- Keeps a 1.4 kg battery pack from sliding on a drone's top plate while two straps pull it down.
- Datum: the aircraft's centre on the plate's upper face; the nose is toward −y.
- The pack's underside is flat, 66 mm wide, from y = −77.5 to 56.8, with its lower edges rounded at 2 mm.
- Four screw heads, 5.7 mm across and 1.65 mm high, stand on the plate at (±16.5, ±45.5). They must not touch the pack.
- Six openings, 10 mm wide and 26 mm long, go through the plate at x = ±9 and y = −62, −22 and 14. With the pack off, the flight controller's boot button must stay within reach through them.
- The straps are 20 mm wide and rise past the plate's edges at x = ±22, centred on y = −59 and 28.5.
- Outdoors, −10 to 40 °C, dust.
- 10,000 a year.

Grip over a large flat area calls for sheet rubber. EPDM stands up to weather, and a steel-rule die cuts it from self-adhesive sheet at little cost.

The sheet is 3 mm thick, so the pack rides 1.35 mm above the screw heads. The pad is 42 mm wide, which leaves 1 mm to the straps on each side. Lengthways it stops 2 mm short of each end of the pack, where the flat underside begins to round off.

Each screw head gets a notch 7.5 mm long, open to the side. A closed hole of that size would leave a strip only 0.75 mm wide at the edge, which would tear when the pad is peeled and laid. A window of 16 × 76 mm lies along the middle. It leaves the inner 4 mm of the plate's openings at y = −22 and 14 free, for a thin rod to the boot button.

The model, in build123d:

```python
"""Grip pad."""

from build123d import *

PAD_T = 3
HEAD_ROOM = 7.5
MID_POST = (16.5, 45.5)
STRAP_HALF = 22
CELL_D = 21.7
SERIES = 6
DIVIDER_T = 0.5
FILM_T = 0.3
CELL_PITCH_Y = CELL_D + DIVIDER_T
CELL_YS = [(k - (SERIES - 1) / 2) * CELL_PITCH_Y for k in range(SERIES)]
PACK_L = 2 * (CELL_YS[-1] + CELL_D / 2 + DIVIDER_T + FILM_T)
PACK_EDGE = 2
PACK_FRONT = -77.5


def rounded(corners):
    """The face inside corners given as (x, y, radius)."""
    with BuildSketch(mode=Mode.PRIVATE) as sketch:
        with BuildLine():
            Polyline([c[:2] for c in corners], close=True)
        make_face()
        for x, y, radius in corners:
            if radius:
                fillet(sketch.vertices().sort_by_distance((x, y, 0))[0], radius)
    face = sketch.face()
    return face if face.normal_at().Z > 0 else -face


def both_sides(half):
    """Corners of a shape that is symmetric about x = 0, from those of its right half."""
    return half + [(-x, y, radius) for x, y, radius in reversed(half) if x]


half, front, rear = STRAP_HALF - 1, PACK_FRONT + PACK_EDGE, PACK_FRONT + PACK_L - PACK_EDGE
notches = []  # room for the screw heads
for y in (-MID_POST[1], MID_POST[1]):
    near, far, deep = y - HEAD_ROOM / 2, y + HEAD_ROOM / 2, MID_POST[0] - HEAD_ROOM / 2
    notches += [(half, near, 1.5), (deep, near, 3), (deep, far, 3), (half, far, 1.5)]
with BuildPart() as pad:
    with BuildSketch():
        add(rounded(both_sides([(half, front, 3), *notches, (half, rear, 3)])))
        with Locations((0, -12)):
            RectangleRounded(16, 76, 5, mode=Mode.SUBTRACT)
    extrude(amount=PAD_T)

result = pad.part
```
